When the tank is low, our coolant pump's first impeller hangs above the liquid. We need a small rotor under it that lifts the coolant to the impeller's eye.

Take the rotor's lower clamping face as zero. The coolant surface then stands at +9 mm and the eye starts at +17 mm. The rotor sits on the pump shaft, a spline with six teeth 3.5 mm wide, 13 mm at the root and 16 mm outside. It is clamped with 5 kN between a cap and a spacer, both 20 mm across with bores of about 16.5 mm. Round it is a fixed tube of 42.4 mm bore, straight from −3 to +17 mm. The shaft turns anticlockwise seen from above, at 3,420 rpm.

The coolant is water-based, with grit, up to 80 °C. Volume: 10,000 a year.

The blades must lie below the surface at +9 mm and push upward, so a flat blank with bent blades is enough. I stamp it from 1 mm stainless 304.

The centre is a 20 mm ring with a splined hole, 0.2 mm over the shaft. The clamp presses it with about 5,000 / 103 = 49 MPa, which 304 carries. Four arms, 4 mm wide, lead the rotation, and behind each a 60° blade is bent up by 25°. The blades end 8.4 mm above the lower face, so they start covered.

The arms end at 40 mm across. The bend carries the blades' rims out to radius 20.1 mm, so the screw clears the tube by 1.1 mm a side. The blades begin at radius 11.5 mm, clear of the spacer. The bends have an inner radius of 1 mm, one thickness, so that the sheet does not crack.

CAD program (CadQuery, mm):

```python
"""Priming screw. It turns anticlockwise from above; each blade rises behind its arm."""

from math import cos, radians, sin
import cadquery as cq

DISC_T = 1
SPACER_D = 20
PRIMER_D = 40
PRIMER_BLADES = 4
PRIMER_ARM = 4
PRIMER_ROOT = 11.5
PRIMER_SPAN = 60
PRIMER_RISE = 25
SPLINE_D = 16
SPLINE_ROOT = 13
SPLINE_W = 3.5


def polar(r, angle):
    return r * cos(radians(angle)), r * sin(radians(angle))


def spline(play=0):
    profile = cq.Workplane("XY").circle((SPLINE_ROOT + play) / 2).extrude(DISC_T)
    tip = cq.Workplane("XY").circle((SPLINE_D + play) / 2).extrude(DISC_T)
    key = cq.Workplane("XY").rect(2 * SPLINE_D, SPLINE_W + play).extrude(DISC_T).intersect(tip)
    for k in range(3):
        profile = profile.union(key.rotate((0, 0, 0), (0, 0, 1), 60 * k))
    return profile


def primer_hub():
    hub = cq.Workplane("XY").circle(SPACER_D / 2).extrude(DISC_T)
    rim = cq.Workplane("XY").circle(PRIMER_D / 2).extrude(DISC_T)
    arm = (
        cq.Workplane("XY")
        .rect(PRIMER_D / 2, PRIMER_ARM, centered=False)
        .extrude(DISC_T)
        .intersect(rim)
    )
    for k in range(PRIMER_BLADES):
        hub = hub.union(arm.rotate((0, 0, 0), (0, 0, 1), 360 / PRIMER_BLADES * k))
    return hub.cut(spline(play=0.2))


def primer_flap():
    """A blade in the flat, from the end of its bend."""
    return (
        cq.Workplane("XY")
        .moveTo(PRIMER_ROOT, 0)
        .lineTo(PRIMER_D / 2, 0)
        .threePointArc(polar(PRIMER_D / 2, -PRIMER_SPAN / 2), polar(PRIMER_D / 2, -PRIMER_SPAN))
        .lineTo(*polar(PRIMER_ROOT, -PRIMER_SPAN))
        .threePointArc(polar(PRIMER_ROOT, -PRIMER_SPAN / 2), (PRIMER_ROOT, 0))
        .close()
        .extrude(DISC_T)
    )


blade = (
    cq.Workplane("XZ")
    .polyline([(PRIMER_ROOT, 0), (PRIMER_D / 2, 0), (PRIMER_D / 2, DISC_T), (PRIMER_ROOT, DISC_T)])
    .close()
    .revolve(PRIMER_RISE, (0, 2 * DISC_T), (-1, 2 * DISC_T))
    .union(primer_flap().rotate((0, 0, 2 * DISC_T), (-1, 0, 2 * DISC_T), PRIMER_RISE))
)

screw = primer_hub()
for k in range(PRIMER_BLADES):
    screw = screw.union(blade.rotate((0, 0, 0), (0, 0, 1), 360 / PRIMER_BLADES * k))

result = screw
```
